Needed: 120 small gears a year, each driving a sliding tray from a stepper motor by way of a rack. Measure z from the motor's flange face, along the shaft.

- Shaft: 5 mm diameter, ends at z = 24, with a flat 0.5 mm deep from z = 9 to the end.
- Rack: stainless, module 0.8, 20° pressure angle, teeth from z = 15 to 23, pitch line 8 mm from the shaft's axis.
- The motor's mounting plate ends at z = 10, with a 22 mm bore round the shaft. The tray's underside passes at z = 22; a groove in it, 9 mm wide, clears the shaft's end.
- The gear must be fixed and released from the side, above the plate.
- Load: 52 N at the teeth at motor stall; 150 mm/s, reversing often.
- Little backlash: the tray stops over wells 4.5 mm apart.

An 8 mm pitch radius at module 0.8 gives 20 teeth. The face is 6 mm wide, from z = 15 to 21, which leaves 1 mm under the tray. At stall the root stress is 52/(6 × 0.8 × 0.32) = 34 MPa, low for brass. Brass C360 also turns and hobs quickly, and wears before the longer stainless rack does.

The hub below the teeth is 7 mm long and reaches into the plate's bore. Its M3 set screw sits 4 mm up, at z = 12: on the shaft's flat, and with the whole hole just above the plate, where a key gets in.

The hub is 13.5 mm in diameter, under the 14 mm root circle, so the hob runs out over it. Bore and blank are turned in one chucking, which keeps the teeth true to the shaft. Teeth are thinned by 0.05 mm to leave a little backlash.

The model, in CadQuery:

```python
"""Pinion. Its hub's lower end lies on z = 0, which is z = 8 from the motor's flange face; the teeth are at the top."""

import math
import cadquery as cq


def tan(degrees):
    return math.tan(math.radians(degrees))


def cos(degrees):
    return math.cos(math.radians(degrees))


NEMA_17 = dict(side=42.3, pitch=31, hole=3, pilot=22, boss=2, shaft=5, front=8, rear=9, relief=0)  # tapped M3
X_MOTOR = dict(NEMA_17, long=40, out=24)
MODULE = 0.8
PINION_TEETH = 20
BACKLASH = 0.05
PINION_R = MODULE * PINION_TEETH / 2
PINION_FACE, PINION_HUB_D, PINION_HUB_L, PINION_SET_Z = 6, 13.5, 7, 4

base, root, tip = PINION_R * cos(20), PINION_R - 1.25 * MODULE, PINION_R + MODULE


def flank(r, side):
    pressure = math.acos(min(base / r, 1))
    half = (math.pi * MODULE / 4 - BACKLASH / 2) / PINION_R + tan(20) - math.radians(20) - math.tan(pressure) + pressure
    return r * math.cos(half), side * r * math.sin(half)


radii = [base + (tip - base) * k / 4 for k in range(5)]
tooth = (
    cq.Workplane("XY", origin=(0, 0, PINION_HUB_L))
    .moveTo(*flank(base, -1))
    .spline([flank(r, -1) for r in radii[1:]], includeCurrent=True)
    .threePointArc((tip, 0), flank(tip, 1))
    .spline([flank(r, 1) for r in radii[-2::-1]], includeCurrent=True)
    .lineTo(*flank(root - 0.2, 1))
    .lineTo(*flank(root - 0.2, -1))
    .close()
    .extrude(PINION_FACE)
)

pinion = cq.Workplane("XY", origin=(0, 0, PINION_HUB_L)).circle(root).extrude(PINION_FACE)
for k in range(PINION_TEETH):
    pinion = pinion.union(tooth.rotate((0, 0, 0), (0, 0, 1), 360 * k / PINION_TEETH))

# under the root circle, so that the hob runs out
pinion = pinion.union(cq.Workplane("XY").circle(PINION_HUB_D / 2).extrude(PINION_HUB_L))
pinion = pinion.faces("<Z").workplane(origin=(0, 0, 0)).hole(X_MOTOR["shaft"])
pinion = pinion.cut(cq.Workplane("YZ", origin=(0, 0, PINION_SET_Z)).circle(3 / 2).extrude(PINION_HUB_D / 2))

result = pinion
```
